- Fixed half of a hinge that lets an instrument rig lean 10 degrees forward and fold 90 degrees to the rear. Two knuckles share the rig.
- Datum: the hinge axis.
- Moving fork: slot 20 mm wide, its floor 17.5 mm above the axis when upright, ears rounded to 17 mm radius and 10 mm thick. An M8 bolt pinches the ears against the knuckle to lock the tilt.
- A plain bush, 12 mm outside and 19 mm long, turns on the bolt.
- Seat: flat top of a frame member 30 mm below the axis; its outer edge lies 20 mm from the fork's middle. Two M6 screws come up through it, 8 mm before and behind the axis, and reach about 12 mm above the seat.
- If the prop is out and the rig falls forward, the knuckle must catch it between 10 and 12 degrees: 55 N m at rest.
- 50 a year, indoors.

Catching the rig shapes this piece. The shank is 19.8 mm wide for the 20 mm slot, so the bolt needs to close the ears by only 0.2 mm. It is rounded to 17 mm radius about the axis, except in front. There a nose runs out to a corner 17 mm forward and 14.5 mm up, 22.4 mm from the axis. The fork's floor, 17.5 mm out, meets it at 11 degrees.

To the rear the shank is flat at 17 mm, so the fork folds to 90 degrees with 0.5 mm to spare. The foot widens to 40 mm and its top lies 19 mm below the axis, 2 mm clear of the ears.

At the stop, 55 N m tries to lift the rear of the foot. With screws 9 and 25 mm from its front edge, the rear one carries about 1.9 kN, which M6 takes with 12 mm of thread.

That is the load at rest, and a fall is worse. From upright, a moment that grows to 55 N m over 11 degrees brings at least 5.3 J to each knuckle. To stop that by 12 degrees takes about 360 N m on average, or 12.7 kN in the rear screw, and an elastic stop peaks at twice that; an M6 of class 8.8 breaks at 16 kN. So the nose alone holds a rig that is let down onto it, but does not catch a falling one. The designer of the frame member is therefore asked for a rubber buffer on each side, 400 mm in front of the axis and about 150 mm above the seat, under the rig's brace and square to it. It meets the brace at 10 degrees and takes 11 J in 7 mm, at about 3 kN. The nose is drawn to suit: at 11 degrees it leaves the buffer those 7 mm, and then only backs it up. Until both buffers are in the frame's design, nothing catches a falling rig, and the knuckle should not be made.

A buffer so far in front also lifts the rig off the hinge. With 3 kN upward on the knuckle, and no more than that forward, the moment about the foot's front edge is at most 3 x 17 + 3 x 30 = 141 N m. That puts 5 kN in the rear screw, a third of what breaks it.

It is milled from 6061-T6 in three set-ups. The 12 mm bore is reamed for a pressed bush.

The part in CadQuery (millimetres):

```python
"""Hinge knuckle."""

import math
import cadquery as cq

PITCH = {2: 0.4, 3: 0.5, 4: 0.7, 5: 0.8, 6: 1, 8: 1.25, 10: 1.5, 12: 1.75}
LEAD_IN = 0.5
CELL = 40
HINGE_RISE = 30
HINGE_R = 17
KNUCKLE_PITCH = 16
HINGE_FLAT = 9  # slope of a knuckle's nose, on which the fork stops at 11 degrees forward when the strut is out, one degree after the rig meets its buffers


def on_nose(degrees):
    """The point (y, z) of the round end at an angle from +y."""
    a = math.radians(degrees)
    return HINGE_R * math.cos(a), HINGE_R * math.sin(a)


# A round end about the origin, with a flat on its nose, on a straight shank
knuckle = (
    cq.Workplane("YZ")
    .moveTo(-HINGE_R, -HINGE_RISE)
    .lineTo(HINGE_R, -HINGE_RISE)
    .lineTo(HINGE_R, 0)
    .threePointArc(on_nose((90 + HINGE_FLAT) / 2), on_nose(90 + HINGE_FLAT))
    .lineTo(-HINGE_R, HINGE_R * math.tan(math.radians(45 - HINGE_FLAT / 2)))
    .close()
    .extrude(CELL / 4 - 0.1, both=True)
)

# Reamed pin bore with a lead-in
knuckle = knuckle.faces(">X").workplane(origin=(0, 0, 0)).hole(12)
knuckle = (
    knuckle.faces(">X")
    .edges("%CIRCLE")
    .edges(cq.selectors.RadiusNthSelector(0))
    .chamfer(LEAD_IN)
)

# Foot
foot_height = HINGE_RISE - HINGE_R - 2
foot = cq.Workplane("XY", origin=(0, 0, -HINGE_RISE)).box(
    CELL, 2 * HINGE_R, foot_height, centered=(True, True, False)
)
knuckle = knuckle.union(foot)

# Tapped M6 holes, each with a run-out
screws = cq.Workplane("XY", origin=(0, 0, -HINGE_RISE)).pushPoints(
    [(0, -KNUCKLE_PITCH / 2), (0, KNUCKLE_PITCH / 2)]
)
threads = screws.circle(6 / 2).extrude(15)
run_outs = screws.circle((6 - PITCH[6]) / 2).extrude(15 + 3 * PITCH[6])
knuckle = knuckle.cut(threads).cut(run_outs)

result = knuckle
```
